We need the cap that closes the front of a battery pack and guides its power button. The pack is splashed but never submerged.

Take the centre of the sleeve's front end as datum. The sleeve is 41 x 31 mm outside with R5 corners, and 38.6 x 28.6 mm inside with R3.8. Two 2.4 mm screw holes come up through its 1.2 mm floor, 11.5 mm to each side and 3 mm in. Guides inside the sleeve begin 6.2 mm in.

The button is an oval, 20 x 15 mm, on the centre. It moves 2.5 mm inward and has a 23 x 18 mm collar whose front face rests 4 mm in. A soft foam ring, 2 mm thick and 26.6 x 20.6 mm outside, has to sit round the button near the face. Ten a year.

The cap has three jobs: close the tube, guide the button and hold the seal. I print it in PA12 powder, face down, for a smooth face and a true bore.

A 2 mm flange matches the sleeve's outline. Behind it a spigot 6 mm long, with 1.3 mm walls, enters the sleeve with 0.2 mm at the sides and below, 0.4 mm above, and stops just short of the guides. Two lugs on the sleeve's floor hold M2 brass inserts, so the screws come from below and pull the lugs down onto the floor. They don't press the flange against the sleeve's end, so the dry joint would let splashes in: I bed flange and spigot in neutral-cure silicone when the cap goes on.

The button's bore is 20.8 x 15.8 mm, 0.4 mm clear a side, and the 23 x 18 mm collar can't pass it, so the button stays captive. The bore ends 3.5 mm in, 0.5 mm short of the resting collar, which lets the button come fully out. In front of it a 26 x 20 mm recess, 2.1 mm deep, takes the foam ring, which is 0.3 mm oversize a side and so seals at its edge. The ring is glued in, as the recess is open in front and the button drags on the foam when it comes out.

The part in build123d (millimetres):

```python
"""Front cap."""

from build123d import *

FIT = 0.2  # clearance a side on printed pieces
LEAD_IN = 0.4  # chamfer on seats and spigots
M2_CLEAR = 2.4
M2_INSERT, M2_INSERT_LONG = 3, 3  # heat-set insert M2 x 3
PACK_W, PACK_H, PACK_R, SLEEVE_L = 41, 31, 5, 90
SLEEVE_T = 1.2
FLANGE_T, FLANGE_RIM, FACE_RECESS = 2, 2, 0.6  # the front cap's face
PAD_OVAL, SEAL_OVAL, BUTTON_OVAL = (34, 25), (26, 20), (20, 15)
FACE_EDGE = 0.6
SEAL_T = 2
SEAL_SUNK = 0.1
SPIGOT_L, SPIGOT_T, GUIDE_L, GUIDE_OVAL = 6, 1.3, 3.5, (29.5, 22.5)  # inside the front cap
REAR_T, LUG_W, LUG_H = 1.5, 6.4, 5.4  # rear cap, and the lugs of both caps
REAR_Y = SLEEVE_L - REAR_T
CAP_SCREW_X, CAP_SCREW_Y = 11.5, (SPIGOT_L / 2, REAR_Y - SPIGOT_L / 2)  # from below
ROOM_W, ROOM_H, ROOM_R = PACK_W - 2 * SLEEVE_T, PACK_H - 2 * SLEEVE_T, PACK_R - SLEEVE_T
SPIGOT, SPIGOT_AT = (ROOM_W - 2 * FIT, ROOM_H - 3 * FIT, ROOM_R - FIT), (0, -FIT / 2)  # both caps; the lugs take up the play below
UP = (Align.CENTER, Align.CENTER, Align.MIN)


def block(x0, x1, y0, y1, z0, z1, mode=Mode.ADD):
    with Locations((x0, y0, z0)):
        Box(x1 - x0, y1 - y0, z1 - z0, align=Align.MIN, mode=mode)


def pegs(places, d, z0, z1, mode=Mode.ADD):
    """Upright cylinders at the places (x, y)."""
    with Locations(*[(x, y, z0) for x, y in places]):
        Cylinder(d / 2, z1 - z0, align=UP, mode=mode)


def seat(places, d, depth):
    """Flat-bottomed holes with a lead-in, at locations whose z points out of the piece."""
    with BuildPart(mode=Mode.PRIVATE) as cutter:
        with BuildSketch(Plane.XZ):
            Polygon((0, -depth), (d / 2, -depth), (d / 2, -LEAD_IN), (d / 2 + LEAD_IN, 0), (d / 2 + LEAD_IN, LEAD_IN), (0, LEAD_IN), align=None)
        revolve(axis=Axis.Z)
    with Locations(*places):
        add(cutter.part, mode=Mode.SUBTRACT)


def from_below(places, z):
    return [Location((x, y, z), (180, 0, 0)) for x, y in places]


def across(y):
    """The plane across the sleeve at y; its normal points out of the sleeve's front end, to -y."""
    return Plane.XZ.offset(-y)


def bar(w, h, r, y0, y1, at=(0, 0), mode=Mode.ADD):
    """A rounded rectangle about (x, z), drawn along the sleeve."""
    with BuildSketch(across(y1)) as outline:
        with Locations(at):
            RectangleRounded(w, h, r)
    extrude(outline.sketch, amount=y1 - y0, mode=mode)


def oval(size, y0, y1, grow=0, mode=Mode.ADD):
    with BuildSketch(across(y1)) as outline:
        Ellipse(size[0] / 2 + grow, size[1] / 2 + grow)
    extrude(outline.sketch, amount=y1 - y0, mode=mode)


def cap_lugs(y):
    """Two lugs that lie on the floor of the sleeve, each with the seat of an insert."""
    low, places = -ROOM_H / 2, [(-CAP_SCREW_X, y), (CAP_SCREW_X, y)]
    for x, _ in places:
        block(x - LUG_W / 2, x + LUG_W / 2, y - SPIGOT_L / 2, y + SPIGOT_L / 2, low, low + LUG_H)
    seat(from_below(places, low), M2_INSERT, M2_INSERT_LONG)
    pegs(places, M2_CLEAR, low, low + LUG_H - 1, Mode.SUBTRACT)


w, h, r = SPIGOT
with BuildPart() as cap:
    bar(PACK_W, PACK_H, PACK_R, -FLANGE_T, 0)
    fillet(cap.faces().sort_by(Axis.Y)[0].edges(), FACE_EDGE)
    bar(PACK_W - 2 * FLANGE_RIM, PACK_H - 2 * FLANGE_RIM, PACK_R - FLANGE_RIM, -FLANGE_T, FACE_RECESS - FLANGE_T, mode=Mode.SUBTRACT)
    oval(PAD_OVAL, -FLANGE_T, 0)
    bar(w, h, r, 0, SPIGOT_L, SPIGOT_AT)
    chamfer(cap.faces().sort_by(Axis.Y)[-1].edges(), LEAD_IN)
    bar(w - 2 * SPIGOT_T, h - 2 * SPIGOT_T, r - SPIGOT_T, 0, SPIGOT_L, SPIGOT_AT, Mode.SUBTRACT)
    oval(GUIDE_OVAL, 0, GUIDE_L)
    cap_lugs(CAP_SCREW_Y[0])
    oval(SEAL_OVAL, -FLANGE_T, SEAL_SUNK + SEAL_T - FLANGE_T, mode=Mode.SUBTRACT)
    oval(BUTTON_OVAL, -FLANGE_T, GUIDE_L, 2 * FIT, Mode.SUBTRACT)

result = cap.part
```
